Near the lower edge of a field robot's acrylic cover, each side sheet has to be tied to the end panel that it meets at a right angle.

- Both sheets are 3 mm thick. The datum is the upright line where their inner faces meet, 226 mm above the ground.
- At that height, the side sheet has one M3 screw 11 mm from the end panel, and the end panel one M3 screw 9.5 mm from the side sheet.
- The front panel is cut away up to 222 mm above the ground, starting 25 mm from the side sheet.
- The cover weighs 2.6 kg, tilts on hinges at its rear panel, and is lifted by hand.
- Exposed to sun, heat and splashes; sheets must be replaceable.
- Yearly need: eight.

Two flat sheets at a right angle need only a small square block with a thread in two faces. It is 16 × 16 mm and 18 mm long, with 2 mm radii on its long edges, and stays well inside the 25 mm beside the front cut-out.

Each face takes a brass M3 insert in a hole 4 mm wide and 6.5 mm deep, so a sheet can be changed without wearing a plastic thread. The end hole's axis lies 9.5 mm from the side sheet and the side hole's 11 mm from the end panel. The two holes run at right angles and stay more than 2 mm apart.

ASA bears sun and heat. The block is printed standing on its inner end and needs no support. One shape fits all four corners.

The part in build123d (millimetres):

```python
"""Foot block. The origin is the datum; x runs along the upright line, y away from the side sheet and z away from the end panel."""

from build123d import *

INSERT_D, INSERT_HOLE = 4, 6.5  # seat of an M3 heat-set insert
CORNER_T = 16
CORNER_L = 18
SCREW_DEEP = 9.5
SCREW_IN = 11
X, Y, Z = Vector(1, 0, 0), Vector(0, 1, 0), Vector(0, 0, 1)
DOWN = (Align.CENTER, Align.CENTER, Align.MAX)
CUT = Mode.SUBTRACT


def at(origin, z=Z, x=None):
    """A place with its z axis along z and its x axis along x."""
    return Location(Plane(origin=origin, x_dir=x or (Y if abs(z.X) > 0.9 else X), z_dir=z))


FOOT_INSERTS = [at((0, 0, SCREW_IN), -Y, X), at((0, SCREW_DEEP, 0), -Z, X)]


def holes(places, d, depth):
    with Locations(*places):
        Cylinder(d / 2, depth, align=DOWN, mode=CUT)


with BuildPart() as corner:
    with BuildSketch():
        with Locations((0, CORNER_T / 2)):
            RectangleRounded(CORNER_T, CORNER_T, 2)
    extrude(amount=CORNER_L)
    holes(FOOT_INSERTS, INSERT_D, INSERT_HOLE)

result = corner.part
```
